The steel case of an overhead busway plug-in unit needs a roof that goes on from above, once the switch is in. x runs from the left end (seen from the busway), y forward from the rear wall's outer face, z down from the roof's top.

- Case: 1,067 mm long, 292 mm deep.
- End-wall flanges: 5 mm holes at x 12 and 1,055; on top at y 37, 116, 195, 274, in front at z 18, behind at z 11.
- Rear wall: six more holes at z 11, 149 mm apart.
- Door: upper edge at z 34, to overlap the frame by at least 10 mm; hinge screw at x 48, z 18.
- Handle shaft: x 970, y 235, in a snap-in bush for a 28.6 mm hole and sheet up to 1.7 mm.
- Padlock at y 300; its bracket's 6.3 mm screws at x 910 and 946, y 280. Forcing it gives 980 N along x.
- Stiffener screws: x 324 and 912, y 116 and 195.
- Earthed, indoors, 1,500 a year.

The roof has to close the top of the case and lap its rear and front once the switch is in, so it is one folded sheet that drops over the case. DC01, 1.52 mm thick, is laser cut, folded and powder coated; at 1,500 a year this saves paying for dies. The thickness also suits the shaft bush.

- **Rear lip:** 22 mm deep and outside the rear wall, so the roof can come straight down and its screws go in from behind.
- **Front return:** 46 mm deep. The door starts at 34 mm, so they overlap by 12 mm.
- **Holes:** 7 mm where a screw passes through to an end wall or the rear wall, 5 mm where a 6.3 mm screw forms its thread in the roof. The screws into the walls also earth the roof; with paint under their heads, that bond is to be tested.
- **Padlock screws:** each takes half of 980 N, and 980 × 20 / 36 = 540 N across it from the offset. Together that is 730 N on 6.3 × 1.52 mm, or 76 MPa.

The part in build123d (millimetres):

```python
"""Top wall. Here z runs up from the underside of the case, and the roof's top lies at z = HEIGHT; x and y are as in the brief."""

from build123d import *

FRONT = Vector(0, 1, 0)
UP = Vector(0, 0, 1)
REAR = -FRONT
SHEET = 1.52
HEAVY = 1.9
PILOT = 5
CLEAR = 7
LENGTH, DEPTH, HEIGHT = 1067, 292, 533
LIP = 22
EDGE = 12
FRAME, FRAME_SCREW_Z = 46, 18  # return flange round the door opening
LIP_XS = [EDGE + i * (LENGTH - 2 * EDGE) / 7 for i in range(8)]
END_XS, LIP_Z = (EDGE, LENGTH - EDGE), HEIGHT - LIP / 2
TOP_SCREW_YS = (37, 116, 195, 274)
CHANNEL_YS = TOP_SCREW_YS[1:3]
CHANNEL_XS = (324, 912)
MECH_Z = 437
SHAFT = Vector(970, 235, MECH_Z)
SHAFT_HOLE = 28.6
PADLOCK = Vector(0, 65)
PADLOCK_SCREWS = [(-24, -20, 0), (-60, -20, 0)]
DOOR_DEPTH = 24
DOOR = Vector(30, DEPTH + DOOR_DEPTH / 2, HEIGHT / 2)
HINGE_SCREW_XS = (EDGE, 2 * DOOR.X - EDGE)


def shifted(points, *origins):
    return [Vector(origin) + Vector(point) for origin in origins for point in points]


def facing(way, points):
    """Places whose z axis points that way."""
    return [Plane(Vector(point), z_dir=way).location for point in points]


LIP_SCREWS = [(x, -SHEET, LIP_Z) for x in LIP_XS]
TOP_SCREWS = [(x, y, HEIGHT) for x in END_XS for y in TOP_SCREW_YS if y not in CHANNEL_YS]
CHANNEL_END_SCREWS = [(x, y, HEIGHT + SHEET) for x in END_XS for y in CHANNEL_YS]
CHANNEL_SCREWS = [(x, y, HEIGHT + SHEET) for x in CHANNEL_XS for y in CHANNEL_YS]
FRAME_ZS = (FRAME_SCREW_Z, HEIGHT - FRAME_SCREW_Z)
FRAME_SCREWS = [(x, DEPTH, z) for x in END_XS for z in FRAME_ZS]
HINGE_SCREWS = [(x, DEPTH + HEAVY, z) for x in HINGE_SCREW_XS for z in FRAME_ZS]
HASP = Vector(SHAFT.X, SHAFT.Y, HEIGHT) + PADLOCK


def holes(way, d, points, reach=8):
    """Round holes in the piece being built, to both sides of each point."""
    with Locations(*facing(way, points)):
        Cylinder(d / 2, 2 * reach, mode=Mode.SUBTRACT)


def bent(plane, line, thick, span, radius=None):
    """Sheet folded along a middle line, from span[0] to span[1] off the plane."""
    with BuildPart() as sheet:
        with BuildSketch(plane.offset(span[0])):
            with BuildLine():
                FilletPolyline(*line, radius=(radius or thick) + thick / 2)
            trace(line_width=thick)
        extrude(amount=span[1] - span[0], dir=plane.z_dir)
    return sheet.part


mid, top = SHEET / 2, HEIGHT - SHEET / 2
with BuildPart() as wall:
    add(bent(Plane.YZ, [(-mid, HEIGHT - LIP), (-mid, top), (DEPTH - mid, top), (DEPTH - mid, HEIGHT - FRAME)], SHEET, (0, LENGTH)))
    holes(REAR, CLEAR, LIP_SCREWS + FRAME_SCREWS)
    holes(REAR, PILOT, HINGE_SCREWS[2:])
    holes(UP, CLEAR, TOP_SCREWS + CHANNEL_END_SCREWS)
    holes(UP, PILOT, CHANNEL_SCREWS + shifted(PADLOCK_SCREWS, HASP))
    holes(UP, SHAFT_HOLE, [(SHAFT.X, SHAFT.Y, HEIGHT)])

result = wall.part
```
